- Two identical pieces clasp two lugs and form the neck between a toy robot's body and its head, with a hinge at each end.
- Lugs: 3.2 mm thick, 3.4 mm in radius, bored 3.6 mm, with the bores parallel and 12.6 mm apart. The neck's middle plane is the lugs' middle plane.
- Each hinge has a rubber ring, 3.5 mm bore and 1 mm cord, beside the lug. It should be squeezed to 0.8 mm, so that friction holds the angle.
- Head and leads load a hinge with up to 4 mN m.
- A child closes the neck by hand, without loose fasteners, and sets the head by hand.
- Outdoor sun and splashes.
- 200,000 pieces a year.

Making both halves alike saves a tool, so each carries one hinge pin and one socket, 12.6 mm apart. Turned face to face, each pin clicks into the other's socket, and the halves lock over the lugs.

The cheeks lie 1.6 mm from the seam, the lug's half thickness. Round the pin the cheek is cut 0.8 mm deeper; the ring sits there and presses the lug on the opposite cheek. I estimate 22 mN m of friction, five times the load, still to be tested. A block between the hinges meets its twin at the seam, so the squeeze doesn't depend on how hard the child presses.

The pin is 3.4 mm as a journal and 3.03 mm at its barbed end. Its 0.8 mm slit runs 6 mm, up into the journal, because the barbed end alone would be too short to bend. The material is a UV-stabilised ABS, moulded with the pin in the parting; one slide forms both holes. Plain ABS turns brittle in the sun, and the rings keep the barbs loaded, so the order names the stabilised grade. It shrinks and bends like plain ABS, so the barbs and the tool keep their sizes.

The part in build123d (millimetres):

```python
"""Neck half. Two of these clasp both lugs, each with its pin clicked into the other's socket. z = 0 is their seam."""

import math
from build123d import *

HOLE = 3.2
TIGHT = 0.05  # takes the shake out of a peg, which its barbs hold
SNUG = 0.03  # the same for the hinge pin's barbed end in its socket
PEG = HOLE + TIGHT
PEG_BODY, PEG_SLOT, FINE_SLOT, PRONG_L = 4.2, 1, 0.8, 6
BARB = 0.3
BARB_L = 1.1
LOW_BARB = 0.25  # on short prongs of UV-stabilised ABS
BARB_BACK = 62  # degrees to the axis, for pegs that pull out again; the hinge pin's barbs have 80 and lock
BARB_ROOM_L = BARB_L + 0.2
DRAFT = 0.6
LEAN = math.tan(math.radians(DRAFT))
RUNNING = 0.2
NECK_L = 12.6
KNUCKLE_R, LUG_R, LUG_T, NECK_HALF = 3, 3.4, 3.2, 5.4
HINGE_PIN, HINGE_END = 3.4, 3  # journal and barbed end of each hinge pin
FRICTION_GAP = 0.8
UP = (Align.CENTER, Align.CENTER, Align.MIN)


def turned(outline):
    """A round solid along z from its (radius, z) outline."""
    with BuildPart() as part:
        with BuildSketch(Plane.XZ):
            Polygon((0, outline[0][1]), *outline, (0, outline[-1][1]), align=None)
        revolve(axis=Axis.Z)
    return part.part


def barbed(grip, d=PEG, barb=BARB, back=BARB_BACK):
    """A peg's end below z = 0, with a barb toward +x and -x."""
    r, tip, lead, inset, ramp = d / 2, -grip - BARB_L, 0.48, 0.03, barb / math.tan(math.radians(back))
    ridge = turned([(r - inset - lead, tip), (r - inset, tip + 0.75), (r - inset, -grip - ramp), (r - inset - 1.4 * barb, 0.4 * ramp - grip)])
    with BuildPart() as end:
        add(turned([(r - lead, tip), (r, tip + 0.75), (r, 0)]))
        with Locations((barb + inset, 0, 0), (-barb - inset, 0, 0)):
            add(ridge)
    return end.part


def slit(grip, length=PRONG_L, width=PEG_SLOT):
    """What parts a barbed end into two prongs, from its tip up."""
    with BuildPart() as gap:
        with BuildSketch(Plane.XZ):
            with Locations((0, -grip - BARB_L)):
                Trapezoid(width + 2 * length * LEAN, length, 90 - DRAFT, align=(Align.CENTER, Align.MIN))
        extrude(amount=PEG_BODY / 2 + 0.2, both=True)
    return gap.part


cheek, plate, (pin, socket) = LUG_T / 2, 2.4, [(-NECK_L / 2, 0), (NECK_L / 2, 0)]
grip = NECK_HALF - BARB_ROOM_L - cheek + 0.1
with BuildPart() as half:
    with BuildSketch(Plane.XY.offset(cheek)):
        SlotCenterToCenter(NECK_L, 2 * KNUCKLE_R)
    extrude(amount=plate)
    Box(NECK_L - 2 * LUG_R - 1.6, 4, cheek, align=UP)
    with BuildSketch(Plane.XY.offset(cheek + plate)):
        with Locations(pin, socket):
            Circle(KNUCKLE_R - 0.1)
    extrude(amount=NECK_HALF - cheek - plate)
    chamfer(half.edges().group_by(Axis.Z)[-1], 0.2)
    with Locations((*pin, cheek)):  # the friction ring's seat
        Box(2 * KNUCKLE_R + RUNNING, 2 * KNUCKLE_R, FRICTION_GAP, align=UP, mode=Mode.SUBTRACT)
    with Locations((*pin, 0.1 - cheek)):
        Cylinder(HINGE_PIN / 2, LUG_T + FRICTION_GAP - 0.1, align=UP)
        add(barbed(grip, HINGE_END + SNUG, LOW_BARB, 80))
        add(slit(grip, width=FINE_SLOT), mode=Mode.SUBTRACT)
    with Locations((*pin, NECK_HALF)):
        Hole(HOLE / 2, 1.6)
    with Locations((*socket, NECK_HALF)):
        CounterBoreHole(HINGE_END / 2, HINGE_END / 2 + LOW_BARB + 0.1, BARB_ROOM_L)

result = half.part
```
